A hollow-shaft encoder rides on the end of a servo motor's shaft and has its own bearings. This part stops its body from turning, yet lets it follow the shaft's run-out.

- Motor side: two M3 threads on a 56 mm circle, at 0° and 180°.
- Encoder side: two M3 threads on a 40 mm circle, at 90° and 270°, in a face parallel to the motor's and directly behind it.
- The encoder's 14 mm hub turns in the middle.
- All of it lies inside a 65 mm bore.
- Run-out up to 0.04 mm in any direction; side force on the encoder's bearings below 5 N.
- Stiff against rotation, since any twist is a position error.
- The encoder's angle must be adjustable by about 4° each way.
- Up to 94 °C; 20,000 a year.

The plate must give sideways in two directions but not twist. I stamp it from 0.3 mm hard 301 stainless strip.

Each of its four pads hangs on two arms 0.8 mm wide, freed by a 1.2 mm slit. The motor-side pads give along one axis and the encoder-side pads along the other. Turning would load the arms lengthwise, where they are stiff.

The motor-side arms are 10.5 mm long. Four of them give 4 × 12EI/L³, with I = 0.3 × 0.8³ / 12, or about 100 N/mm. A run-out of 0.04 mm then costs 4 N. The other arms are 15 mm long and softer, about 35 N/mm.

The motor-side holes are slots with 4 mm of travel. At a radius of 28 mm that is 4° each way. The outline is 63 by 47 mm, within the 65 mm bore, and the 16 mm centre hole clears the hub.

The part in CadQuery (millimetres):

```python
"""Spring plate. Each pad hangs on two thin arms. Those on the motor side give along X and those on the encoder side along Y; none lets the encoder's body turn."""

from math import cos, radians, sin
import cadquery as cq

CLEARANCE = {3: 3.4, 4: 4.5, 5: 5.5}
PLATE_PCD = 56
ENCODER_PCD = 40
PLATE_T, PLATE_SIZE, PLATE_BORE, PLATE_SLOT, PLATE_PAD_W = 0.3, (63, 47), 16, 4, 12
ARM_AT, ARM_W, ARM_L, SLIT_W, PAD_NECK = (22.5, 14.5), 0.8, (10.5, 15), 1.2, 4


def polar(r, angle):
    return r * cos(radians(angle)), r * sin(radians(angle))


def circle_of(d, count, start=0):
    return [polar(d / 2, start + 360 * k / count) for k in range(count)]


def corners_of(x, y):
    return [(x / 2, y / 2), (-x / 2, y / 2), (-x / 2, -y / 2), (x / 2, -y / 2)]


PLATE_SCREWS = circle_of(PLATE_PCD, 2)
ENCODER_SCREWS = circle_of(ENCODER_PCD, 2, 90)


def plate_side(k):
    """Half of the plate's side k (0 faces X, 1 faces Y) as (outward, along, radius), from the pad's tip to the arm's root."""
    tip, arm, neck = PLATE_SIZE[k] / 2, ARM_AT[k] + ARM_W / 2, PAD_NECK / 2
    return [(tip, PLATE_PAD_W / 2, 3), (arm + SLIT_W, PLATE_PAD_W / 2, 1), (arm + SLIT_W, neck, 0.5), (arm, neck, 0.5)]


PLATE_QUARTER = [*plate_side(0), (ARM_AT[0] + ARM_W / 2, ARM_AT[1] + ARM_W / 2, 1), *[(y, x, r) for x, y, r in plate_side(1)[::-1]]]
PLATE_CORNERS = [(sx * x, sy * y, r) for sx, sy in corners_of(2, 2) for x, y, r in PLATE_QUARTER[::round(sx * sy)]]
SLIT_X, SLIT_Y = [at - (ARM_W + SLIT_W) / 2 for at in ARM_AT]

plate = cq.Workplane("XY").polyline([c[:2] for c in PLATE_CORNERS]).close().extrude(PLATE_T)
for radius in (3, 1, 0.5):
    corners = [cq.Vector(x, y, PLATE_T / 2) for x, y, r in PLATE_CORNERS if r == radius]
    plate = (
        plate.edges("|Z")
        .filter(lambda e: any((e.Center() - c).Length < 0.01 for c in corners))
        .fillet(radius)
    )

plate = (
    plate.faces(">Z").workplane(origin=(0, 0, 0))
    .circle(PLATE_BORE / 2)
    .pushPoints([(SLIT_X, 0), (-SLIT_X, 0)])
    .slot2D(2 * ARM_L[0] + PAD_NECK, SLIT_W, 90)
    .pushPoints([(0, SLIT_Y), (0, -SLIT_Y)])
    .slot2D(2 * ARM_L[1] + PAD_NECK, SLIT_W)
    .pushPoints(PLATE_SCREWS)  # for the last trim of the encoder's angle
    .slot2D(PLATE_SLOT + CLEARANCE[3], CLEARANCE[3], 90)
    .pushPoints(ENCODER_SCREWS)
    .circle(CLEARANCE[3] / 2)
    .cutThruAll()
)

result = plate
```
